Each 11 kV terminal of an oil-filled transformer passes through the tank's lid in an insulator. Design its body, to fit EN 50180.

- Heights count from the lid's top. The lid is 8 mm thick with a 74 mm hole.
- A gasket, 108 mm outside and 71 mm inside, is squeezed to 4 mm under the body.
- Two half flanges, with a 78 mm bore, press down on it at height 24. Their four M10 studs stand on a 123 mm circle and end at 45; the nuts go on last.
- The conductor enters from below: 20 mm thick up to a shoulder at 215, then 12 mm. Its nut draws a 60 mm cap down at 235.
- The conductor's shank ends 75 mm below the lid's top, in oil.
- 12 kV, 75 kV impulse; at least 240 mm of creepage and 125 mm of air, with dust and condensation.
- Three per transformer, 900 a year.

Porcelain insulates, withstands hot oil and doesn't track when damp. The body is round throughout, so it is turned leather-hard, glazed and fired.

A 108 mm collar, 20 mm thick, sits on the gasket and takes the flanges. Below it a 70 mm neck passes the lid's hole and ends at -85, past the conductor's shank. The 32 mm bore leaves 6 mm of oil round the shank. At the top it closes to 13 mm, and the head, 20 mm thick, is gripped between shoulder and cap.

From flange to cap a plain body would give about 210 mm of creepage, which is too little. Three sheds of 140 mm bring it to about 370 mm, a margin for dirt. Their tops slope outward and their rims hang lower than their roots, so water drips off and the undersides stay drier.

The sheds overhang the studs. The lowest rim is therefore at height 96, which leaves 51 mm over the studs for running on the nuts. The impulse level is to be tested.

The part in FreeCAD (millimetres):

```python
"""HV porcelain."""

import FreeCAD as App
import Part
from FreeCAD import Vector

UP = Vector(0, 0, 1)
HV_GASKET = 4
HV_FLANGE = 24
HV_TOP = 235
HV_SHANK_ZS = (-75, HV_TOP - 20)


def turned(profile):
    """Revolves a profile of (radius, z) about an upright axis."""
    points = [Vector(r, 0, z) for r, z in profile]
    face = Part.Face(Part.makePolygon([*points, points[0]]))
    # makeSolid turns the shell's faces outwards
    return Part.makeSolid(face.revolve(Vector(0, 0, 0), UP, 360).Shells[0])


sheds = [p for z in (100, 145, 190) for p in ((38, z), (44, z + 4), (66, z - 4), (70, z - 1), (69, z + 5), (44, z + 20), (38, z + 27))]
part = turned([(16, -85), (31, -85), (35, -80), (35, HV_GASKET), (54, HV_GASKET), (54, HV_FLANGE), (38, HV_FLANGE), *sheds, (34, HV_TOP), (6.5, HV_TOP), (6.5, HV_SHANK_ZS[1]), (16, HV_SHANK_ZS[1])])

result = part
Part.show(result)
```
